Inside a screen arm, a 5 mm cable runs along a folded steel channel. It is threaded through a window in the channel's floor, which then stays open, and it enters over the floor's bare edge. One part should close the window and protect the cable at that edge. 150 a year.

Distances are along the channel from its pivot. The floor is 1.5 mm thick and starts at 46; the channel is 40 mm wide outside. The window is 64 × 18 mm, centred at 116. M3 nuts sit in the floor at 72 and 160, for 5 mm long button-head screws from below.

The arm swings 39° up and down, so the cable moves a little over the edge each time. The underside is in view and within reach of hands. The part carries no other load.

The nose that wraps the sheet's edge makes this more than a flat lid, and 150 a year don't pay for a mould. I have it printed in black PA12 powder, which is tough and smooth enough for a cable to slide on.

It lies under the floor from 42 to 186 and is 36 mm wide, 2 mm inside the channel on each side. That overlaps the window by 9 mm along its flanks. At the front the nose rises past the sheet's edge to 1.8 mm, 0.3 above the steel, so the cable bears on a 2 mm radius and not on a cut edge.

The thickness is 5 mm behind the nose and tapers to 2 at the far end. Both screw heads sit in 7 mm pockets on 1.5 mm of material, which suits the short screws. The front head is sunk; the rear one stands about 0.4 mm proud, because the cover is thinner there.

The model, in CadQuery:

```python
"""Cable cover. It closes the threading window, and its nose leads the cable in over the edge of the channel, here called the stay. x runs from the channel's pivot, and z = 0 is the underside of its floor."""

import math
import cadquery as cq

THREADS = {3: (0.5, 2.5, 3.4, 2.5), 4: (0.7, 3.3, 4.5, 3), 5: (0.8, 4.2, 5.5, 4), 6: (1, 5, 6.6, 5), 8: (1.25, 6.8, 9, 6), 12: (1.75, 10.2, 13.5, 10)}
LUG_T = 34
STAY_T = 1.5
STAY_CUT = (46, 9)
WASHER_T = 1.6
STAY_W = LUG_T + 2 * WASHER_T + 2 * STAY_T
CABLE_COVER = (42, 186)
CABLE_COVER_H = (5, 2)
CABLE_COVER_SCREWS = (72, 160)


def clearance(d):
    return THREADS[d][2]


(start, end), (deep, thin), edge = CABLE_COVER, CABLE_COVER_H, STAY_CUT[0] - 0.4
screws = [(u, 0) for u in CABLE_COVER_SCREWS]

# the underside bends gently, with radius 60, into its slope towards the thin end
bend = start + 40
slope = math.atan2(deep - thin, end - bend)
tangent = 60 * math.tan(slope / 2)

cover = (
    cq.Workplane("XZ")
    .moveTo(edge, 0)
    .lineTo(edge, STAY_T + 0.3)
    .lineTo(start, STAY_T + 0.3)
    .lineTo(start, -2)
    .lineTo(start + 14, -deep)
    .lineTo(bend - tangent, -deep)
    .tangentArcPoint((bend + tangent * math.cos(slope), -deep + tangent * math.sin(slope)), relative=False)
    .lineTo(end, -thin)
    .lineTo(end, 0)
    .close()
    .extrude(STAY_W / 2 - 2, both=True)
)
cover = cover.edges("|Y and <X").fillet(2)
cover = cover.edges(cq.selectors.NearestToPointSelector((start + 14, 0, -deep))).fillet(8)

# screw holes, with the heads sunk in from below
shanks = cq.Workplane("XY").pushPoints(screws).circle(clearance(3) / 2).extrude(-deep)
heads = cq.Workplane("XY", origin=(0, 0, -1.5)).pushPoints(screws).circle(3.5).extrude(-deep)

result = cover.cut(shanks).cut(heads)
```
